This piece passes load from a carriage's bore to one row of rolling balls in a linear bushing.

- Datum: the bushing's axis. The aluminium bore is 26 H7; the 2.381 mm balls run on a 16 mm shaft, their tops 10.381 mm from the axis.
- Load: 170 N, also when shaft and bore are 0.4° out of line. All balls under the piece should then still share it.
- It sits in a resin sleeve's window, 18.8 mm long and 5.2 mm wide, inner edge 10.5 mm from the axis. It goes in from outside, must float, and must not drop out when the bushing leaves its bore.
- Resin lies beneath it at 9.5 mm.
- Balls enter and leave at both ends, at up to 2 m/s, from under a resin roof about 10.6 mm from the axis.
- Greased, −20 to 80 °C.
- 200,000 a year. The shop forges and grinds, but has no draw bench.

Rolling contact calls for hardened bearing steel: 100Cr6 at 60 HRC. With no drawn section to be had, a wire slug is struck in closed dies that part at the lugs, with 3° of draft. Then it is hardened, tumbled and ground.

Bore and balls fix the height from the raceway's top to the bore: 13 − 10.381 = 2.619 mm. The back bears on two ribs, ground across to the bore and lengthwise to a 150 mm radius. At 0.4° the contact rolls 1.05 mm along them, and the raceway stays parallel to the shaft. A furrow between the ribs keeps grinding to two strips 1.2 mm wide, and leaves 12.45 − 10.381 = 2.07 mm of steel over the raceway.

The raceway's 1.5 mm radius is larger than the ball's 1.19 mm. Its ends open by 0.4 mm over 1.2 mm, above the resin roof, so a ball meets a ramp and not an edge.

The body is 18.5 × 5 mm, to float in the window. Ramped lugs at mid-length, 5.9 mm over both, catch under the window's edges and let the plate rise only 0.2 mm.

CAD program (OpenSCAD, mm):

```openscad
// Load plate. With stock on the raceway, it is the blank before grinding, and its ribs keep their crests from end to end.

$fn = 96;

shaft_d = 16; // hardened shaft 16 h6
housing_d = 26; // housing bore 26 H7
play = 0.1; // spare height above the ribs' crests, so that the blank's outline clears them
ball_d = 2.381; // 3/32 inch
ball_h = (shaft_d + ball_d) / 2;
roof_h = 10.5;
window_w = 5.2;
plate_l = 18.5;
plate_w = 5;
plate_corner = 0.6;
plate_draft = 3;
rib_r = 1;
rib_angle = 7;
furrow_h = 12.45;
furrow_r = 2;
furrow_depth = 0.3;
crown_r = 150; // ground along the whole of both ribs, and across them to the housing's bore, so that the plate can roll
crest = 0.2; // what the wheel takes off each round rib, from end to end
plate_h = 9.7; // underside
race_r = 1.5; // the smallest that can be ground
ease_l = 1.2; // the raceway's mouths stand clear of the track's roof and walls
ease = 0.4;
race_h = ball_h + ball_d / 2 - race_r;
lug_l = 6;
lug_w = 5.9;
lug_t = 0.15;
lug_h = roof_h - 0.2; // outside a housing, the plate can rise until its lugs meet the roof

eps = 0.01;
arc_steps = 16;

function both_ends(half) =
    concat(half, [for (i = [len(half) - 1:-1:0]) [-half[i].x, half[i].y]]);

// Turns a profile about the x axis; a partial turn is centred on +z
module revolve(angle = 360) {
    rotate([0, -90, 0])
        rotate(-angle / 2)
            rotate_extrude(angle = angle)
                rotate(-90)
                    children();
}

// The plate's back from the bushing's axis outward: one arc, with rounded ends. With a margin it only rounds the blank's ends.
module crown_outline(margin = 0) {
    u = plate_l / 2;
    top = housing_d / 2 + margin;
    corner = plate_corner + 2 * margin;
    a = asin((u - corner) / (crown_r - corner));
    corner_h = top - crown_r + (crown_r - corner) * cos(a);

    polygon(both_ends(concat(
        [[u + eps, 0]], // leans clear of the plate's ends
        [for (i = [0:arc_steps])
            let (t = (90 - a) * i / arc_steps)
            [u - corner + corner * cos(t), corner_h + corner * sin(t)]],
        [for (i = [1:arc_steps - 1])
            let (t = a * (1 - i / arc_steps))
            [crown_r * sin(t), top - crown_r + crown_r * cos(t)]]
    )));
}

stock = 0;

end = plate_l / 2;
rib_reach = housing_d / 2 + crest - rib_r;
rib = rib_reach * [sin(rib_angle), cos(rib_angle)];

// Widest at the top of the lugs, with draft both up and down
module drafted_plate() {
    up = rib.y + rib_r + play - lug_h;
    down = lug_h - plate_h;

    hull()
        for (x = [-1, 1], y = [-1, 1])
            translate([x * (plate_l / 2 - plate_corner), y * (plate_w / 2 - plate_corner), 0]) {
                translate([0, 0, lug_h])
                    cylinder(h = up, r1 = plate_corner, r2 = plate_corner - up * tan(plate_draft));
                translate([0, 0, plate_h])
                    cylinder(h = down, r1 = plate_corner - down * tan(plate_draft), r2 = plate_corner);
            }
}

// Two ribs with a furrow between them, which follow the crown
module rib_profile() {
    $fn = 96;

    difference() {
        union() {
            translate([-lug_w / 2, 0])
                square([lug_w, rib.y]);
            translate([-rib.x, 0])
                square([2 * rib.x, furrow_h + furrow_depth]);
        }
        translate([0, furrow_h + furrow_r])
            circle(furrow_r);
    }
    for (side = [-1, 1])
        translate([side * rib.x, rib.y])
            circle(rib_r);
}

module ribs() {
    axis_h = housing_d / 2 - crown_r;

    translate([0, 0, axis_h])
        rotate(90)
            revolve(9, $fn = 960)
                translate([0, -axis_h])
                    rib_profile();
}

// Crown and rounded ends
module crown() {
    revolve(36, $fn = 240)
        crown_outline(stock ? crest + play : 0);
}

// Ramped lugs at the pivot snap under the window's edges
module lugs() {
    rotate([90, 0, 90])
        linear_extrude(lug_l, center = true)
            polygon(both_ends([
                [window_w / 2, plate_h],
                [lug_w / 2, lug_h - lug_t],
                [lug_w / 2, lug_h]
            ]));
}

// Raceway, with a bell mouth at each end
module raceway() {
    translate([0, 0, race_h])
        revolve()
            polygon(both_ends([
                [end + eps, 0],
                [end + eps, race_r + ease],
                [end, race_r + ease],
                [end - ease_l * (1 + stock / ease), race_r - stock]
            ]));
}

difference() {
    union() {
        intersection() {
            drafted_plate();
            ribs();
            crown();
        }
        lugs();
    }
    raceway();
}
```
